- Last stop for the base rotation of a heavy robot arm. It catches a peg under the turret if the controls fail.
- Datum: floor of a pocket in the base, centred 322 mm from the turning axis. The pocket is 201 mm along the peg's path, 46 mm across and 16 mm deep, with R10 corners. Its floor has two M16 threads, 80 mm either side of centre.
- The peg is 40 mm across and travels on the 322 mm radius. Its tip is 134 mm above the datum; the turret's underside is at 202 mm.
- A polyurethane buffer, 25 mm across and 8 mm high with an M8 stud 11 mm long, goes on each side to meet the peg.
- The peg must travel 172° either way from the far side before contact.
- Energy to absorb: 8 kJ, once, from either side. Peg and base stand 160 kN.
- 200 a year, plus replacements.

The bar has to stop 8 kJ without passing more than 160 kN, so it must bend rather than resist. S355 is ductile, and a flat profile cut by laser from 25 mm plate needs no machining but drilling and tapping.

The upright tapers from 64 mm at the foot to 30 mm at the height of the peg's tip, which spreads the yielding along it. The root yields fully at 345 × 25 × 64² / 4 = 8.8 kN m. Over the 86 mm lever that is 103 kN. At that moment 8 kJ bends the bar by 8 / 8.8 = 0.91 rad, or 52°, and the peg travels about 100 mm. The bar's top corner then stands 124 × cos 52° + 15 × sin 52° = 88 mm above the foot, only 2 mm higher than the peg's tip. That puts all the bending at the root, but the taper spreads it upward. Centred 10 mm up, it meets a moment of 103 × 0.076 = 7.8 kN m, the bar leans 8 / 7.8 = 1.03 rad, or 59°, and its top corner ends at 10 + 114 × cos 59° + 15 × sin 59° = 82 mm, so the peg slips over it. Only hardening of the steel, which shortens the travel, can keep the peg caught, and whether it does must be tested.

Hardening also raises the push. At 630 MPa, the highest tensile strength that S355 may have, the same sum gives 188 kN, more than peg and base stand. So the plate must be bought with a certificate that shows 530 MPa at most, which gives 158 kN, and the test must measure the push too.

The 30 mm top lets the buffers meet the peg just past 172°. It ends at 172 mm, overlapping the peg by 38 mm. R12 fillets ease both corners of the taper.

The foot, 200 mm long and 48 mm high, fills the pocket's length, so the pocket's ends take the push. Two M16 screws pass down through it.

CAD program (CadQuery, mm):

```python
"""Stop bar, drawn lying flat: y runs up from the pocket's floor, x along the peg's path from the pocket's centre, and z through the plate from one face."""

import cadquery as cq

CLEAR = {3: 3.4, 4: 4.5, 5: 5.5, 6: 6.6, 8: 9, 10: 11, 12: 13.5, 16: 17.5}

J1_BUFFER = (25, 8)
BUFFER_STUD = 8
BAR_T, BAR_W, BAR_H = 25, 30, 172
BAR_FOOT, BAR_FOOT_H, BAR_SCREWS, BAR_ROOT_W, BAR_TAPER_H, BAR_ROOT_R = 200, 48, 80, 64, 86, 12

half = [(BAR_FOOT / 2, 0), (BAR_FOOT / 2, BAR_FOOT_H), (BAR_ROOT_W / 2, BAR_FOOT_H), (BAR_W / 2, BAR_FOOT_H + BAR_TAPER_H), (BAR_W / 2, BAR_H)]

bar = (
    cq.Workplane("XY")
    .polyline(half + [(-x, y) for x, y in reversed(half)])
    .close()
    .extrude(BAR_T)
    .edges("|Z")
    .filter(lambda e: abs(e.Center().x) < BAR_ROOT_W and e.Center().y < BAR_H - 1)
    .fillet(BAR_ROOT_R)
)

BAR_BOLTS = cq.Workplane("XZ", origin=(0, 0, BAR_T / 2))
BAR_THREAD = cq.Workplane("YZ", origin=(BAR_W / 2, BAR_H - J1_BUFFER[0] / 2 - 1.5, BAR_T / 2))

bar = (
    bar.copyWorkplane(BAR_BOLTS)
    .pushPoints([(BAR_SCREWS, 0), (-BAR_SCREWS, 0)])
    .hole(CLEAR[16])
    .copyWorkplane(BAR_THREAD)
    .hole(BUFFER_STUD)
)

result = bar
```
